- Front body of a geared servo motor: it carries the output shaft's front bearing and the ring gears. 3,000 a year.
- Datum: mounting face z = 0, on the output axis, z to the rear.
- Adapter plate: 37 mm bore, 9.5 mm thick, lying ahead of z = 0; four M5 screws on a 70 mm circle at 45°, reaching 7.7 mm in.
- Front bearing 15 × 32 × 9, sealed, z = -7 to 2. Its outer ring is fixed and pushes forward with 120 N; its inner ring, 20.4 mm outside, turns.
- Shaft: 14 mm ahead of the bearing; a 33 mm carrier turns from z = 3.
- Ring gears and the bearing plate between them: 49.98 mm outside, stacked from z = 9.5; the plate, z = 21.5 to 40.5, carries the shaft's rear bearing and centres the gear case; four M3 screws on a 44 mm circle at 45°, 6 mm in; a 3 mm dowel 21.8 mm out at 0°, 5 mm in.
- Gear case: 60 mm square, joins at z = 35; four M4 screws on the 70 mm circle, 9 mm in.
- Peak: 1,550 N on the bearing, 15 N m reaction.
- Dust and oil mist outside, grease inside.

Bearing, gears and adapter plate must share one axis, so one piece holds all three seats. At this volume a die casting in A380 pays, with the seats bored afterwards.

- **Pilot:** 36.97 mm outside, 9.5 mm high. The bearing sits mostly inside it, as far forward as it can, with 2.5 mm of wall round it.
- **Front wall:** 2 mm thick, closed to a 14.5 mm hole round the shaft, which keeps most dirt off the bearing. A 27 mm relief keeps it clear of the turning inner ring.
- **Bearing seat:** 31.99 mm, slightly tight; the housing is warmed for fitting.
- **Register:** 50 mm bore from z = 9.5 to the rear face, for the front ring gear and the bearing plate. Ahead of it a 35 mm bore clears the carrier by 1 mm.
- **Casting:** corner pockets from both ends and eight pockets under the register's floor keep the walls even. The ribs between the floor pockets take the M3 threads and the dowel. Sides are drafted 1°, cores 2.5°.

The model, in FreeCAD:

```python
"""Front housing."""

import math
import FreeCAD as App
import Part
from FreeCAD import Vector

FRAME = 60
CORNER_R = 4.5
BOLT_CIRCLE = 70  # metric 60 mm gearhead and servo flange
BOLT_ANGLES = (45, 135, 225, 315)
SEAM = 0.3  # chamfer at each joint of the housing
LEAD, SMALL_LEAD = 0.4, 0.3  # lead-ins of seats and shaft ends
DRAFT_OUT = 1  # on the gearhead's sides
DRAFT_IN = 2.5
PLATE_THICK = 9.5
PILOT_BORE = 37
PITCH = {2: 0.4, 3: 0.5, 4: 0.7, 5: 0.8}
SHAFT_NECK = 14
HOUSING_LENGTH = 35
PILOT = PILOT_BORE - 0.03
SHAFT_HOLE = SHAFT_NECK + 0.5
OUTPUT_BEARING = (15, 32, 9)  # 6002
FRONT_BEARING_Y = -7
SEAT_UNDER = 0.01  # the front bearing's seat, M7
FACE_RELIEF, FACE_WALL = 27, 2  # the pilot's face stands clear of the inner ring
CARRIER_ROOM = 35
REGISTER = 50  # centres ring gears, bearing plate, gear case and motor
POCKETS, POCKET_DEPTH, POCKET_INNER, POCKET_R, RIB = 8, 6.5, 19.5, 1.6, 5.5
CORE_WALL, REGISTER_WALL, SCREW_BOSS = 2.6, 2, 8.6
CORE_END = 13
CORE_R = 1.3
HOUSING_CORE_DEPTH = 15
PLATE_TAP = 10
CASE_TAP = 10.5
RING_TAP = 7
TAP_RUNOUT, PLATE_RUNOUT, RING_RUNOUT = 2.5, 6, 1  # drilled beyond the thread
CARRIER_Y = 3
FRONT_CHEEK = 6.5
BAY_Y = CARRIER_Y + FRONT_CHEEK
RING_Y = BAY_Y
RING_SCREW_CIRCLE = 44
RING_DOWEL = (21.8, 0)
RING_DOWEL_SUNK = 5
DOWEL = 3


def polar(r, angle):
    return r * math.cos(math.radians(angle)), r * math.sin(math.radians(angle))


def around(circle, angles):
    return [polar(circle / 2, a) for a in angles]


def contour(start, steps, edge=LEAD, inside=False, plain=()):
    """Points (r, z) of a stepped shaft or bore from start; steps are (diameter, where it ends). Proud corners are chamfered, but for the plain steps."""
    way, points = (-1 if inside else 1), []
    for k, (d, end) in enumerate(steps):
        r, begin = d / 2, steps[k - 1][1] if k else start
        before, after = (way * (d - steps[j][0]) / 2 if 0 <= j < len(steps) else 9 for j in (k - 1, k + 1))
        first, last = (edge if step > 1.5 * edge and k not in plain else 0 for step in (before, after))
        points += [(r - way * first, begin), (r, begin + first)] if first else [(r, begin)]
        points += [(r, end - last), (r - way * last, end)] if last else [(r, end)]
    return points


def turned(outside, inside=None):
    """The half section between outside and inside, points (r, z), revolved about Z."""
    inside = inside or [(0, outside[0][1]), (0, outside[-1][1])]
    points = [Vector(r, 0, z) for r, z in [*outside, *reversed(inside)]]
    section = Part.Face(Part.makePolygon(points + points[:1]))
    return section.revolve(Vector(0, 0, 0), Vector(0, 0, 1), 360)


def tapped_hole(size, depth, runout=TAP_RUNOUT):
    """A blind thread with its drilled end, going down from z = 0."""
    core = (size - PITCH[size]) / 2
    return turned([(size / 2, 0), (size / 2, -depth), (core, -depth), (core, -depth - runout)], [(0, 0), (0, -depth - runout - core * math.tan(math.radians(20)))])


def from_rear(tool, places, z):
    return [tool.translated(Vector(x, y, z)) for x, y in places]


def from_front(tool, places, z):
    return from_rear(tool.rotated(Vector(0, 0, 0), Vector(1, 0, 0), 180), places, z)


def arc(centre, start, end):
    """The shorter arc about centre."""
    middle = (start - centre) + (end - centre)
    middle.normalize()
    return Part.Arc(start, centre + middle * (start - centre).Length, end).toShape()


def outline(z, r, centres, bends=None):
    """A counterclockwise wire with corners of radius r about the centres. Side k, from corner k to the next, is straight or an arc about bends[k]."""
    bends = bends or {}
    centres = [Vector(x, y, z) for x, y in centres]
    ends, sides = [], []
    for k, a in enumerate(centres):
        b = centres[(k + 1) % len(centres)]
        out = (b - a).cross(Vector(0, 0, 1))
        out.normalize()
        if k in bends:
            middle = Vector(bends[k][0], bends[k][1], z)
            reach = r if (middle - a).dot(out) > 0 else -r
            start = a + (middle - a).normalize() * reach
            end = b + (middle - b).normalize() * reach
            sides.append(arc(middle, start, end))
        else:
            start, end = a + out * r, b + out * r
            sides.append(Part.LineSegment(start, end).toShape())
        ends.append((start, end))
    edges = []
    for k, centre in enumerate(centres):
        edges += [arc(centre, ends[k - 1][1], ends[k][0]), sides[k]]
    return Part.Wire(edges)


def square_outline(z, inset=0):
    m = FRAME / 2 - CORNER_R
    return outline(z, CORNER_R - inset, [(-m, -m), (m, -m), (m, m), (-m, m)])


def slope(height, degrees):
    return height * math.tan(math.radians(degrees))


def rim(shape, z):
    return [e for e in shape.Edges if e.BoundBox.ZMin > z - 0.01 and e.BoundBox.ZMax < z + 0.01]


PLATE_SCREWS = around(BOLT_CIRCLE, BOLT_ANGLES)
RING_SCREWS = around(RING_SCREW_CIRCLE, BOLT_ANGLES)
HOUSING_BORE = [(SHAFT_HOLE, FACE_WALL - PLATE_THICK), (FACE_RELIEF, FRONT_BEARING_Y), (OUTPUT_BEARING[1] - SEAT_UNDER, FRONT_BEARING_Y + OUTPUT_BEARING[2]), (CARRIER_ROOM, RING_Y), (REGISTER, HOUSING_LENGTH)]


def corner_pocket(z, inset):
    """Between the register's wall, the outer wall and a screw's boss."""
    x, y = PLATE_SCREWS[0]
    near, far = CORE_END + CORE_R, FRAME / 2 - CORE_WALL - CORE_R
    wall = math.sqrt((REGISTER / 2 + REGISTER_WALL + CORE_R) ** 2 - near ** 2)
    boss = x - math.sqrt((SCREW_BOSS / 2 + CORE_R) ** 2 - (far - y) ** 2)
    centres = [(wall, near), (far, near), (far, boss), (boss, far), (near, far), (near, wall)]
    return outline(z, CORE_R - inset, centres, {2: (x, y), 5: (0, 0)})


def floor_pocket(z, inset):
    """Under the register's floor, between two of the ribs that take the ring screws and the dowel."""
    inner, outer = POCKET_INNER + POCKET_R, REGISTER / 2 - POCKET_R
    a, b = (math.degrees(math.asin((RIB / 2 + POCKET_R) / r)) for r in (inner, outer))
    pitch = 360 / POCKETS
    centres = [polar(inner, a), polar(outer, b), polar(outer, pitch - b), polar(inner, pitch - a)]
    return outline(z, POCKET_R - inset, centres, {1: (0, 0), 3: (0, 0)})


def cored(pocket, depth):
    """The room that a drafted core leaves, from its mouth at z = 0 up."""
    core = Part.makeLoft([pocket(0, 0), pocket(depth, slope(depth, DRAFT_IN))], True, True)
    return core.makeFillet(0.6, rim(core, depth))


def spread(shape, count):
    return [shape.rotated(Vector(0, 0, 0), Vector(0, 0, 1), 360 / count * k) for k in range(count)]


def housing_shell():
    """The front housing's drafted body, cored from both ends to keep its walls even."""
    floor, corner = cored(floor_pocket, POCKET_DEPTH), cored(corner_pocket, HOUSING_CORE_DEPTH)
    rear_corner = corner.mirror(Vector(0, 0, HOUSING_LENGTH / 2), Vector(0, 0, 1))
    shell = Part.makeLoft([square_outline(0, slope(HOUSING_LENGTH, DRAFT_OUT)), square_outline(HOUSING_LENGTH)], True, True)
    shell = shell.makeChamfer(SEAM, rim(shell, HOUSING_LENGTH))
    return shell.cut(spread(floor, POCKETS) + spread(corner, 4) + spread(rear_corner, 4))


housing = housing_shell()
housing = housing.fuse(turned(contour(-PLATE_THICK, [(PILOT, 0), (PILOT + 1, 1)])[:3])).removeSplitter()
housing = housing.cut(turned(contour(-PLATE_THICK, HOUSING_BORE, inside=True, plain=(0, 1, 3))))

holes = from_front(tapped_hole(5, PLATE_TAP, PLATE_RUNOUT), PLATE_SCREWS, 0)
holes += from_rear(tapped_hole(4, CASE_TAP), PLATE_SCREWS, HOUSING_LENGTH)
holes += from_rear(tapped_hole(3, RING_TAP, RING_RUNOUT), RING_SCREWS, RING_Y)
dowel_hole = turned([(DOWEL / 2 + SMALL_LEAD, 0), (DOWEL / 2, -SMALL_LEAD), (DOWEL / 2, -RING_DOWEL_SUNK - 1)])
holes += from_rear(dowel_hole, [RING_DOWEL], RING_Y)
housing = housing.cut(holes)

result = housing
Part.show(result)
```
